On a folding quadcopter, this cover closes the right rear arm's pivot and houses a wire aerial beside the hull. Take the pivot's axis as x = y = 0, x forward, y left, and z = 0 on the hull's floor (mm): a fixed post ends at z = 5.8 with a pilot for a 1.7 mm screw, and round it turns the arm's barrel, 16.8 across, with a 14.2 bore open at its top, z = 16.9, swinging 108 degrees from rearward (163 degrees anticlockwise from x) to outward. Inside the barrel, over a floor at z = 6.5, a sliding click plate 1.4 thick, its underside at z = 6.9 to 7.3, with a 4.6 hole and two slots 3.65 wide from radius 4.25 along the middle of the swing, must be guided and kept from turning against 0.11 N m, under a spring of 8.2 outside diameter that pushes up with 10 N at z = 12.9. A hard landing pushes the barrel's top sideways with about 33 N; the aerial stands at (12.5, 2.7) up to z = 11.3, the floor has a screw hole at (18, 2.4), the hull's side is 7 to 10 inboard, and 100,000 covers are needed yearly.

One ABS moulding does four jobs here: cap, upper bearing, click guide and aerial box. ABS lets the radio through.

A stem, 4.3 mm across at its foot, hangs from the cap and lands on the fixed post. The pivot screw clamps stem to post, so the arm between them stays free. Two prongs beside the stem enter the click plate's slots and take its torque, and a cross of ribs seats and centres the spring. The stem, the prongs, the centring ribs and the boss round the screw's well end in lead-ins, because they enter the barrel blind. The boss is 6.2 across and ends 0.6 below the ribs' ramps, so they can't lead it in: with a square end it would have only 0.28 all round in the spring's 6.8 bore, and could catch on the spring. A chamfer 0.5 high and 0.35 wide gives its rim 0.63; a wider one would bare the ribs' ends.

The cap is 1.45 thick and clears the barrel by 0.15. Beneath it a round lip, about 1.1 thick, enters the barrel's bore with 0.1 play on the radius and takes the sideways landing load high up, where the post cannot.

The aerial box has 1.1 walls and a boss for a second screw from below, which stops the cover from turning about the pivot. The pivot screw's head is sunk in a well.

The part in build123d (millimetres):

```python
"""Right shoulder, drawn in the airframe's frame: the brief's datum, on the pivot's axis at the hull's floor, lies at (-55, -32, 19.7)."""

import math
from functools import cache
from build123d import *

WALL = 1.2
THIN = 1.0
DRAFT, FINE_DRAFT = 1.0, 0.6  # walls; bosses and ribs
PILOT_D = 1.4
CLEAR_D = 1.9
BOSS_D = 3.8
WELL_D, POST_D = 4.1, 6.4  # a sunk screw head and the post round it
SEAT = 1.3  # plastic under a sunk head
TAIL_X, FRONT_X = -73, 60
FLOOR_Z, SEAM_Z, KEEL_Z = 18.5, 25.5, 15.5  # the hull's underside, the seam of its shells, and the underside of its side housings
CROWN = 1.5
HULL = [  # x, half width, top, half width of the deck, height of the shoulder, tuck of the bilge
    (-74, 13, 38.5, 8, 34.5, 1.5),
    (-71, 17.5, 41.6, 11, 35.5, 1.5),
    (-66, 20.3, 44.6, 13.5, 36.5, 1.5),
    (-57, 22.4, 45.5, 16, 37.5, 1.5),
    (-42, 24.2, 45.6, 18, 37.5, 1.5),
    (-20, 24.5, 45.4, 18.5, 37, 1.5),
    (0, 24.5, 45.1, 19, 37, 1.5),
    (20, 24.5, 44.4, 19.5, 37, 1.5),
    (34, 25, 43.3, 20, 36.5, 2),
    (46, 28, 42, 20, 35, 5),
    (55, 30.7, 40.7, 20, 33.5, 9),
    (61, 31, 39.8, 20, 33, 10),
]
BROW_STEP = (57, 40.5, 37.8)  # the chamfer down to the nose: its start in x, its top and its foot
REAR_PIVOT = (-55, -32)
REAR_FOLDED = 163
REAR_SWING = 108
BARREL_R, BARREL_TOP, CAP_TOP = 8.3, 36.6, 38.2  # the rear arm's root and the cap over it
ROOT_TOP = 30.2
STEM_D, PRONG = 4.4, (4.3, 6.1, 3.6)  # the detent slides on a stem and two prongs: from radius, to radius, width
DETENT_Z = 26.4
LEAD_IN = 0.5
SPRING_D = 8.2
SPRING_WIRE = 0.7
SPRING_SEAT = 32.6
POD_BOX = (-46.3, -31, 32, 33)  # the aerial box ahead of the rear pivot: from x, to x, half width, top
BOX_SCREW = (-37, -29.6)
CHEEK = [(-62, -21.9), (-55, -23.3), (-46, -24.4), (-30, -24.9)]  # the hull's face inboard of the rear pivot


def outline(corners):
    """A flat face through corners (x, y) or (x, y, radius)."""
    face = Face(Wire.make_polygon([c[:2] for c in corners]))
    for x, y, radius in (c for c in corners if len(c) > 2):
        face = face.fillet_2d(radius, [face.vertices().sort_by_distance((x, y, 0))[0]])
    return face if face.normal_at().Z > 0 else -face


def shrunk(corners, by):
    """The same corners with every side moved inward."""
    points = [Vector(*c[:2]) for c in corners]
    turn = math.copysign(1, sum(a.cross(b).Z for a, b in zip(points, points[1:] + points[:1])))
    out = []
    for k, corner in enumerate(corners):
        a, b = (points[k] - points[k - 1]).normalized(), (points[(k + 1) % len(points)] - points[k]).normalized()
        p = points[k] + Vector(-a.Y - b.Y, a.X + b.X) * (turn * by / (1 + a.dot(b)))
        out.append((p.X, p.Y, *(max(r - by * math.copysign(1, turn * a.cross(b).Z), 0.4) for r in corner[2:])))
    return out


def rect(x0, x1, y0, y1, radius=None):
    return [(x, y, radius) if radius else (x, y) for x, y in ((x0, y0), (x1, y0), (x1, y1), (x0, y1))]


def pad(corners, wide, narrow, draft=DRAFT, on=Plane.XY, edge=0):
    """An outline drawn from the level `wide` to the level `narrow`, with draft, and a round edge at the narrow end."""
    solid = Solid.extrude(outline(corners), (0, 0, abs(narrow - wide)))
    if draft:
        solid = solid.draft(solid.faces().sort_by(Axis.Z)[1:-1], Plane.XY, draft)
    if edge:
        solid = solid.fillet(edge, solid.faces().sort_by(Axis.Z)[-1].edges())
    return on * Pos(0, 0, wide) * (solid if narrow > wide else solid.mirror(Plane.XY))


def peg(at, d, wide, narrow, draft=FINE_DRAFT, on=Plane.XY, edge=0):
    """A round boss or hole, d across at the level `wide`."""
    high = abs(narrow - wide)
    solid = Solid.make_cone(d / 2, d / 2 - high * math.tan(math.radians(draft)), high) if draft else Solid.make_cylinder(d / 2, high)
    if edge:
        solid = solid.fillet(edge, solid.faces().sort_by(Axis.Z)[-1].edges())
    return on * Pos(*at, wide) * Rot(0 if narrow > wide else 180, 0, 100) * solid


def turned(profile):
    """A profile of corners (radius, z) turned about z."""
    return Solid.revolve(Plane.XZ * outline(profile), 360, Axis.Z)


def bore(at, d, mouth, end, lead=0.25, on=Plane.XY, draft=FINE_DRAFT):
    """A cored hole with a lead-in at its mouth."""
    deep = abs(end - mouth)
    hole = turned([(0, -0.01), (d / 2 + lead, -0.01), (d / 2, lead), (d / 2 - deep * math.tan(math.radians(draft)), deep), (0, deep)])
    return on * Pos(*at, mouth) * Rot(0 if end > mouth else 180, 0, 100) * hole


ACROSS = Plane.XZ  # sketches in x and z; levels run to the right
AHEAD = Plane.YZ  # sketches in y and z; levels run forward


def eased(rows, count=36):
    """Rows at even steps, on curves that pass through the given ones and never overshoot them."""
    steps = [math.dist(a[:3], b[:3]) for a, b in zip(rows, rows[1:])]
    rates = [[(v - u) / h for u, v in zip(a, b)] for a, b, h in zip(rows, rows[1:], steps)]
    slopes = [rates[0], *([2 * p * q / (p + q) if p * q > 0 else 0 for p, q in zip(a, b)] for a, b in zip(rates, rates[1:])), rates[-1]]
    for i in range(count):
        s, k = i * sum(steps) / (count - 1), 0
        while k < len(steps) - 1 and s > steps[k]:
            s, k = s - steps[k], k + 1
        t, h = s / steps[k], steps[k]
        yield [(1 + 2 * t) * (1 - t) ** 2 * a + t * (1 - t) ** 2 * h * p + t * t * (3 - 2 * t) * b + t * t * (t - 1) * h * q
               for a, b, p, q in zip(rows[k], rows[k + 1], slopes[k], slopes[k + 1])]


def section(x, rim, shoulder, deck, top):
    """A closed section across x: side, shoulder facet and crowned deck, with soft creases between them."""
    rim, shoulder, deck = (Vector(x, *p) for p in (rim, shoulder, deck))
    half = [rim, shoulder + (rim - shoulder) * 0.3, shoulder, shoulder + (deck - shoulder) * 0.3, deck + (shoulder - deck) * 0.3, deck,
            Vector(x, 0.75 * deck.Y, top + 0.45 * (deck.Z - top)), Vector(x, 0.3 * deck.Y, top)]
    poles = half + [Vector(x, -p.Y, p.Z) for p in reversed(half)]
    spans = len(poles) - 3
    curve = Edge.make_bspline(poles, [0] * 3 + list(range(spans + 1)) + [spans] * 3, 3)
    return Wire([curve, Edge.make_line(poles[-1], poles[0])])


@cache
def hull(side, inset=0.0):
    """The hull above (1) or below (-1) the seam. With an inset it is the room inside, and reaches past the seam."""
    rows, sections, rim = list(eased(HULL)), [], SEAM_Z - side * bool(inset)
    for k, (x, width, top, deck, shoulder, tuck) in enumerate(rows):
        a, b = rows[max(k - 1, 0)], rows[min(k + 1, len(rows) - 1)]
        across, down = (inset * math.hypot(1, (b[i] - a[i]) / (b[0] - a[0])) for i in (1, 2))
        width -= across
        if side > 0:
            sections.append(section(x, (width, rim), (width - 0.3, shoulder - 0.45 * down), (deck - 0.45 * across, top - down - CROWN), top - down))
        else:
            bilge = FLOOR_Z + 0.5 * tuck + 0.4 * inset
            sections.append(section(x, (width, rim), (width - 0.2, bilge), (width - 0.2 - tuck, KEEL_Z + 0.8 * inset), KEEL_Z - 1))
    step_x, step_top, step_foot = BROW_STEP
    if side > 0:
        ends = [(TAIL_X - 0.1, SEAM_Z - 5), (FRONT_X + 0.08, SEAM_Z - 5), (FRONT_X - 0.2, step_foot), (2 * step_x - FRONT_X, 2 * step_top - step_foot), (step_x - 9, 55), (TAIL_X + 0.6, 55)]
    else:
        ends = [(TAIL_X - 0.1, SEAM_Z + 5), (FRONT_X + 0.1, SEAM_Z + 5), (FRONT_X - 0.14, FLOOR_Z), (TAIL_X + 0.14, FLOOR_Z, 2)]
    return Solid.make_loft(sections) & pad(shrunk(ends, inset), -40, 40, 0, ACROSS)


def rear_cheek(grow=0.0):
    return pad(shrunk([*CHEEK, (CHEEK[-1][0], -19), (CHEEK[0][0], -19)], -grow), FLOOR_Z, SEAM_Z + grow)


def detent_seat(pivot, folded, swing):
    """Where a right-hand detent stands: its prongs lie along the middle of the arm's swing."""
    return Pos(*pivot) * Rot(0, 0, folded + swing / 2)


REAR_DETENT = detent_seat(REAR_PIVOT, REAR_FOLDED, REAR_SWING)


def detent_guide(top):
    """What hangs from the roof over a pivot: the stem, two prongs, and a cross of ribs that seats and centres the spring. All end in a lead-in."""
    near, far, width = PRONG
    tip, inner = DETENT_Z + 0.05, SPRING_D / 2 - SPRING_WIRE - 0.15
    stem = turned([(0, SEAM_Z), (STEM_D / 2 - 0.35, SEAM_Z), (STEM_D / 2 - 0.05, SEAM_Z + 0.3), (STEM_D / 2 + 0.1, top), (0, top)])
    wedge = [(LEAD_IN - width / 2 + 0.1, tip), (width / 2 - LEAD_IN - 0.1, tip), (width, tip + width / 2 + LEAD_IN), (width, top), (-width, top), (-width, tip + width / 2 + LEAD_IN)]
    prong = pad(rect(near, far, -width / 2, width / 2), top, tip - 1, FINE_DRAFT) & pad(wedge, 0, far + 1, 0, AHEAD)
    cone = turned([(0, ROOT_TOP), (inner - LEAD_IN, ROOT_TOP), (inner + LEAD_IN, ROOT_TOP + 3 * LEAD_IN), (inner + LEAD_IN, top), (0, top)]).rotate(Axis.Z, 45)
    seat = [pad(rect(-x, x, -y, y), top, SPRING_SEAT, FINE_DRAFT) for x, y in ((near + 0.5, 0.55), (0.55, near))]
    pilot = [pad(rect(-x, x, -y, y), top, ROOT_TOP - 1, FINE_DRAFT) & cone for x, y in ((inner, 0.55), (0.55, inner))]
    return stem.fuse(prong, prong.mirror(Plane.YZ), *seat, *pilot)


def shoulder_body(inset=0.0):
    """The aerial box and the fairing that rises from it to the rear pivot's cap."""
    _, x1, width, top = POD_BOX
    foot = FLOOR_Z + WALL - bool(inset)
    box = pad(shrunk(rect(REAR_PIVOT[0] + 3, x1, -width, -17, 0.8), inset), foot, top - inset, edge=0 if inset else 0.5)
    fairing = pad(shrunk([(REAR_PIVOT[0] + 2, -width + 0.15), (POD_BOX[0] + 2, -width + 0.15), (x1 - 1, -21), (x1 - 1, -16), (REAR_PIVOT[0] + 2, -16)], inset), foot, CAP_TOP - inset)
    return box.fuse(fairing)


def barrel_room():
    return peg(REAR_PIVOT, 2 * BARREL_R + 1, FLOOR_Z, BARREL_TOP + 0.15, FINE_DRAFT)


@cache
def make_right_shoulder():
    x, y = REAR_PIVOT
    foot = FLOOR_Z + WALL
    room = shoulder_body(THIN + 0.1) - peg(REAR_PIVOT, 2 * BARREL_R + 3.5, CAP_TOP, FLOOR_Z, FINE_DRAFT) - peg(BOX_SCREW, BOSS_D, CAP_TOP, foot)
    with BuildPart() as shoulder:
        add(shoulder_body())
        add([room, barrel_room(), pad(rect(x - 9, x + 4.5, y, 0), FLOOR_Z, BARREL_TOP + 0.15, 0)], mode=Mode.SUBTRACT)
        add([peg(REAR_PIVOT, 2 * BARREL_R - 0.1, BARREL_TOP + 0.15, CAP_TOP, 0, edge=0.5), pad([(x - 7.6, y + 2), (x + 6, y + 2), (x + 6, -18), (x - 6, -18)], BARREL_TOP + 0.15, CAP_TOP, 0)])
        add([hull(1, -0.2), rear_cheek(0.15), pad(rect(x - 9, 0, -20, 0), FLOOR_Z, SEAM_Z + 1, 0)], mode=Mode.SUBTRACT)
        # The boss that closes the pivot and guides the detent, and a lip on which the barrel's top turns
        lip = turned([(BARREL_R - 2.4, CAP_TOP - 1), (BARREL_R - 2.35, BARREL_TOP - 1.4), (BARREL_R - 1.6, BARREL_TOP - 1.4), (BARREL_R - WALL - 0.11, BARREL_TOP - 1.1), (BARREL_R - WALL - 0.09, CAP_TOP - 1)])
        # The boss's chamfer leads it into the spring, and still covers the ends of the centring ribs
        rim = POST_D / 2 - 0.08
        boss = turned([(0, ROOT_TOP), (rim - 0.35, ROOT_TOP), (rim, ROOT_TOP + LEAD_IN), (POST_D / 2, CAP_TOP - 0.5), (0, CAP_TOP - 0.5)])
        add([Pos(x, y) * boss, REAR_DETENT * detent_guide(CAP_TOP - 0.5), Pos(x, y) * lip])
        add([peg(REAR_PIVOT, WELL_D + 0.2, CAP_TOP + 0.1, ROOT_TOP + SEAT), peg(REAR_PIVOT, CLEAR_D + 0.15, SEAM_Z - 1, CAP_TOP), bore(BOX_SCREW, PILOT_D, foot, foot + 8)], mode=Mode.SUBTRACT)
    return shoulder.part


result = make_right_shoulder()
```
